A robot's lidar looks out through a slot across the front of the body. This part is the slot's floor; it hides the works below and stiffens the front. Datum: the middle of the front wall's inner face.
- Walls, 1.5 mm steel: 304 apart inside, front corners R15.5 inside.
- The slot's back wall, 1.5 thick, stands on this floor and is welded to it. Its front face is 88.5 behind the datum and 69 wide, then runs back at 45 degrees to the sides.
- The lidar's head, 37 across, stands 48.5 behind the datum and comes up through the floor as the body is lowered over it. Allow at least 5 all round.
- The lidar's square body ends 1.5 below the floor.
- Visible, painted, wiped with a damp cloth. 300 a year.

With 1.5 mm to the lidar's body below, no flange can be turned down round the hole. The outer edges need none, as the walls welded along them keep them stiff, so the floor is a flat sheet. I cut it by laser from 1.5 mm DC01, the same as the walls it is welded to.

The front edge and its 15.5 mm corners follow the walls. At the rear the sheet runs about 6 mm past the front face of the back wall. That leaves over 4 mm behind the wall, where the weld goes, out of sight. If the sheet ended level with the wall, the seam would lie on an edge.

The hole for the lidar is 51 mm, 7 mm clear of the head all round. The body comes down by hand over a sensor already fixed to the chassis, so the hole allows for a crooked start. The rest stays whole, to keep dirt and fingers out.

CAD program (build123d, mm):

```python
"""Slot floor. The front is -y and the underside is at z = 0; the origin lies 228.5 behind the datum, the front wall's inner face."""

from build123d import *

SKIN = 1.5
WIDTH = 307
LENGTH = 460
SIDE_X, END_Y = WIDTH / 2, LENGTH / 2
INNER_X, INNER_Y = SIDE_X - SKIN, END_Y - SKIN
CHIN_R = 17
NOSE_X, NOSE_Y = 34.5, -140
WING_Y = NOSE_Y + INNER_X - NOSE_X  # wings at 45 degrees leave the lidar its 270
SLOT_LIP = 8  # floor and roof run on behind the slot's back
LIDAR_Y, LIDAR_HOLE = -180, 51
UP = (0, 0, 1)


def slot_plan(chin=False):
    with BuildSketch() as plan:
        Polygon((-INNER_X, -INNER_Y), (INNER_X, -INNER_Y), (INNER_X, WING_Y + SLOT_LIP), (NOSE_X - SLOT_LIP / 4, NOSE_Y + 3 * SLOT_LIP / 4),
                (SLOT_LIP / 4 - NOSE_X, NOSE_Y + 3 * SLOT_LIP / 4), (-INNER_X, WING_Y + SLOT_LIP), align=None)
        if chin:
            fillet(plan.vertices().group_by(Axis.Y)[0], CHIN_R - SKIN)
    return plan.sketch


with BuildPart() as floor:
    extrude(slot_plan(chin=True), SKIN, dir=UP)
    with Locations((0, LIDAR_Y)):
        Hole(LIDAR_HOLE / 2)

result = floor.part
```
